A plastic petrol tank has to stay put in a pitching hull, yet it swells by up to 3 % as it ages. Design what holds its foot.

Datum: the middle of the tank's underside. The tank is 580 mm long, 400 mm wide and 77 kg full. Two foam pads on each of its four sides keep it centred; they are 100 mm long and 50 mm high, centred 60 mm up, and take 24 mm when fitted. A strap over the top is anchored on the centreline, 9 mm beyond each end of the tank, by M6 screws that go on down into the aluminium floor below. That floor is 460 mm wide.

Allow 3 g in any level direction. Spilt water must run off. 24 a year.

The tank needs a wall behind every pad and nothing hard against its own sides. A shallow tray does that: one 4.76 mm sheet of 5052-H32 with four edges folded up.

Inside it measures 628 x 448 mm, the tank plus 24 mm of pad all round. Three per cent of swelling takes 8.7 mm at each end and 6 mm at each side, which the foam can give. Outside it is 457.5 mm wide, just inside the 460 mm floor.

The walls rise 90 mm, 5 mm above the pads. At 3 g the tank pushes with 2,270 N, 60 mm up. Spread over the 435 mm end wall that is 83 MPa at the bend, where the sheet yields at about 90 even if the weld to the floor has softened it.

The corners are left open. That saves four welds, allows a plain 6 mm bend radius and lets water out. Two 6.6 mm holes in the floor pass the strap's screws.

CAD program (CadQuery, mm):

```python
"""Main tank tray. Chocks the tank on all four sides, through pads that leave it room to swell by 3 %. Its corners are open, and drain."""

import cadquery as cq

SKIN = 4.76
TANKS = {"Main tank": (580, 400, 450, 3320), "Extra tank": (480, 340, 345, 4020)}  # length, width, height, x
TANK_Y = 910
STRAP_SCREW = 9
PAD_FITTED = 24
TRAY_HEIGHT = 95
TRAY_BEND = 6
SIDES = (-1, 1)


def folded_section(plane, half_span, top, thickness, radius):
    """Sheet bent along a line through the middle of its thickness."""
    outer, inner = half_span + thickness / 2, half_span - thickness / 2
    outer_radius = radius + thickness
    return (
        cq.Workplane(plane)
        .moveTo(-outer, top)
        .lineTo(-outer, radius)
        .tangentArcPoint((outer_radius, -outer_radius))
        .lineTo(outer - outer_radius, -thickness)
        .tangentArcPoint((outer_radius, outer_radius))
        .lineTo(outer, top)
        .lineTo(inner, top)
        .lineTo(inner, radius)
        .tangentArcPoint((-radius, -radius))
        .lineTo(radius - inner, 0)
        .tangentArcPoint((-radius, radius))
        .lineTo(-inner, top)
        .close()
    )


def strap_screws(name):
    return [(TANKS[name][3] + s * (TANKS[name][0] / 2 + STRAP_SCREW), TANK_Y) for s in SIDES]


name = "Main tank"

x, y = (v / 2 + PAD_FITTED + SKIN / 2 for v in TANKS[name][:2])
top, back = TRAY_HEIGHT - SKIN, TRAY_BEND + SKIN / 2 + 0.5

ends = folded_section("XZ", x, top, SKIN, TRAY_BEND).extrude(y - back, both=True)
sides = folded_section("YZ", y, top, SKIN, TRAY_BEND).extrude(x - back, both=True)
screw_holes = (
    cq.Workplane("XY")
    .pushPoints([(u - TANKS[name][3], 0) for u, _ in strap_screws(name)])
    .circle(3.3)
    .extrude(10, both=True)
)

result = ends.union(sides).cut(screw_holes)
```
